- Closes the open hub of an upper drone rotor, so that spray and rain don't run down the hollow shaft.
- It lies on the rotor's clamp plate. Datum: the plate's top face at the shaft axis.
- The plate's opening is 31 mm along x and 45.3 along y, with 4 mm corners, and more than 15 mm deep.
- Two M3 threads in the plate, at x = ±22.5.
- Heads of the blade bolts: 16 mm across and 4 high, at x = ±36.
- Turns with the rotor at up to 2,500 rpm, so it must stay centred and balanced.
- Sun, crop chemicals, grit.
- 160,000 a year.

I mould the cap in PA6-GF30 and keep it the same on both sides of the axis, so it brings no unbalance of its own. A lip of 30.4 x 44.8 mm drops 2 mm into the plate's opening and centres it with about 0.25 mm all round.

Above the plate it is a low dome, 7 mm high, with sides that lean in by 25° so that water and grit slide off. It is hollow from below, with a 2.5 mm roof.

Two ears, 2 mm thick, carry the M3 screws. They end 27 mm from the axis, 1 mm short of the bolt heads. All faces run out along the axis, so a plain two-part mould makes it.

The model, in CadQuery:

```python
"""Hub cap. Keeps spray out of the upper shaft. z runs up the shaft's axis, and the clamp plate's top face lies at z = 86.5, not at 0."""

import cadquery as cq

WALL = 2.0
SEAT_Z = 64
ROOT_H = 14
WASHER_T = 1
WAVE_Z = SEAT_Z + ROOT_H + 2 * WASHER_T
WAVE_GAP = 1.5
CLAMP_Z = WAVE_Z + WAVE_GAP
CLAMP_T = 5
HUB_CAP_SCREW = 22.5


def square(w, h, r):
    return cq.Sketch().rect(w, h).vertices().fillet(r)


def pad(outline, height, draft):
    """The outline extruded up from z = 0, narrowing by the draft."""
    return cq.Workplane("XY").placeSketch(outline).extrude(height, taper=draft)


HUB_CAP_SCREWS = [(HUB_CAP_SCREW, 0), (-HUB_CAP_SCREW, 0)]

top = CLAMP_Z + CLAMP_T

dome = pad(square(36, 50, 9), 7, 25).translate((0, 0, top))
lugs = pad(square(2 * HUB_CAP_SCREW + 9, 11, 4), WALL, 3).translate((0, 0, top))
spigot = pad(square(30.4, 44.8, 4), 2, 2).mirror("XY").translate((0, 0, top))
cavity = pad(square(26.6, 41, 5), 7.5, 2).translate((0, 0, top - 3))
screw_holes = (
    cq.Workplane("XY", origin=(0, 0, top - 1))
    .pushPoints(HUB_CAP_SCREWS)
    .circle(3.6 / 2)
    .extrude(4, taper=1)
)

result = dome.union(lugs).union(spigot).cut(cavity).cut(screw_holes)
```
